- Covers the face of an open wooden elevator half from which the control horn stands out. The right half is the left one turned over.
- Datum: hinge line and aircraft centreline.
- The frame's front edge lies 0.75 mm behind the hinge, from 10 to 420 mm out. Its rear corners are 75 mm behind the hinge at 54 mm out, and 55 mm behind at 420 mm out.
- The nose is rounded; from 6 mm behind the hinge the face is flat.
- A horn 2 mm thick enters the face 40.5 mm out, from 13 to 30 mm behind the hinge, and is glued to the wood.
- Air pressure up to 0.55 kPa, sun, dew.
- Every gram here sits about a metre behind the balance point.
- 400 a year.

The face needs a skin, not more structure, and it must be light. Polyester film 0.1 mm thick weighs about 3 g here, where 1 mm plywood would weigh about 16 g. It has an iron-on adhesive back and shrinks tight over the frame's windows.

The blank is cut flat by laser. It starts 6 mm behind the hinge, where the flat face begins, so it needn't wrinkle round the nose. The other three edges follow the frame.

A slot of 17.2 × 2.2 mm lets the horn through with 0.1 mm all round, so the horn is glued to wood and not to film. Since the right half is the left one turned over, one outline fits both; for the right half it is cut with the adhesive on the other face.

CAD program (CadQuery, mm):

```python
"""Lower elevator film."""

import cadquery as cq

FILM = 0.1
PLAY = 0.2
HINGE_GAP = 0.75
TAPER_X = -6
STAB_HALF = 420
ELEVATOR = [(-HINGE_GAP, 10), (-HINGE_GAP, STAB_HALF), (-55, STAB_HALF), (-75, 54)]
ELEVATOR_HORN_Y = 40.5
HORN_T = 2
HORN_TAB = (-13, -30)

# It ends with the frame's flat face, behind the nose
root, _, tip, tail = ELEVATOR
nose_y = root[1] + (TAPER_X - root[0]) * (tail[1] - root[1]) / (tail[0] - root[0])
outline = [(TAPER_X, nose_y), (TAPER_X, STAB_HALF), tip, tail]

result = (
    cq.Workplane("XY")
    .polyline(outline)
    .close()
    .moveTo(sum(HORN_TAB) / 2, ELEVATOR_HORN_Y)
    .rect(HORN_TAB[0] - HORN_TAB[1] + PLAY, HORN_T + PLAY)
    .extrude(FILM / 2, both=True)
)
```
